Design the push rod of an electric cylinder. A ball screw turns inside it while it slides in and out at up to 500 mm/s.

Datum: the shoulder that bears on the piston.
- Piston: internal thread M28 x 1.5, 12 mm deep.
- Far end: a stud with an M22 x 1.5 thread, 16 mm long, whose 30 mm collar bears 434.5 mm from the datum.
- The screw is 16 mm in diameter. A plastic sleeve of 19.6 mm on its tip runs inside the rod and needs close guidance.
- Outside, the rod runs dry in a PTFE-lined bush of 30 mm bore, behind a rubber wiper.
- Force 5.4 kN, push or pull. The leg can be 1119 mm long between its joints.
- Indoors, exposed to hands and spilled drinks. 144 a year.

A tube suits this: the screw needs the inside and the bush the outside. I start from oversize stainless tube and finish both surfaces. The bore is reamed to 20 mm, 0.4 mm over the sleeve. The outside is ground to 29.93 mm, and 0.02 mm of hard chrome brings it to a running fit in the bush. Fine cracks in the chrome can't start rust, as they could on plain steel.

The rear end is an M28 x 1.5 spigot, 12 mm long, with a 3 mm relief so that the shoulder seats fully. The front is threaded M22 x 1.5, 19 mm deep, 3 mm more than the stud needs.

The relief is the weakest section: π/4 x (26² - 20²) = 217 mm², or 25 MPa at 5.4 kN. Over the whole 1119 mm the tube would buckle at about 48 kN.

A 0.5 mm chamfer leads the front end through bush and wiper.

The model, in FreeCAD:

```python
"""Rod. Its shoulder z = 0 bears on the piston."""

import FreeCAD as App
import Part
from FreeCAD import Vector

LEAD_IN = 0.5
LEG = 719
YOKE_HEIGHT = 40
BELT_COVER, HOUSING = 38, 30
HOUSING_Z = YOKE_HEIGHT + BELT_COVER
BARREL_Z = HOUSING_Z + HOUSING
BEARING_WIDTH = 10
CARRIER_LIP = 4
CARRIER_SHOULDER = 4
CARRIER_Z = BARREL_Z - CARRIER_LIP
CARRIER_LENGTH = 2 * BEARING_WIDTH + CARRIER_SHOULDER
BUFFER = 6
OVERRUN = 3
NUT_Z = CARRIER_Z + CARRIER_LENGTH + BUFFER + OVERRUN
NUT_PLATE = 10
PISTON_LENGTH = 50
PISTON_Z = NUT_Z + NUT_PLATE
ROD = 30
ROD_BORE = 20
ROD_PLAY = 0.07
ROD_THREAD = 28
ROD_SPIGOT = 12
ROD_Z = PISTON_Z + PISTON_LENGTH
SWIVEL_WIDTH = 25
SWIVEL_PLATE = 12
SWIVEL_PILOT = 1.5
PLATE_Z = LEG - YOKE_HEIGHT - SWIVEL_PLATE
SWIVEL_Z = PLATE_Z + SWIVEL_PILOT - SWIVEL_WIDTH
STUB_RISE = 12
STUB_THREAD = 22
STUB_SPIGOT = 16
RELIEF = 3
STUB_Z = SWIVEL_Z - STUB_RISE
ROD_LENGTH, ROD_SOCKET = STUB_Z - ROD_Z, STUB_SPIGOT + 3


def half_section(points):
    """A turned piece's half section, as (diameter, z)."""
    corners = [Vector(d / 2, 0, z) for d, z in points]
    return Part.Face(Part.makePolygon(corners + corners[:1]))


root = ROD_THREAD - 2
section = half_section([(ROD_BORE, -ROD_SPIGOT), (root, -ROD_SPIGOT), (ROD_THREAD, 1 - ROD_SPIGOT), (ROD_THREAD, -RELIEF), (root, -RELIEF), (root, 0), (ROD - ROD_PLAY, 0),
                        (ROD - ROD_PLAY, ROD_LENGTH - LEAD_IN), (ROD - ROD_PLAY - 2 * LEAD_IN, ROD_LENGTH), (STUB_THREAD, ROD_LENGTH),
                        (STUB_THREAD, ROD_LENGTH - ROD_SOCKET), (ROD_BORE, ROD_LENGTH - ROD_SOCKET)])

result = section.revolve(Vector(0, 0, 0), Vector(0, 0, 1), 360)
Part.show(result)
```
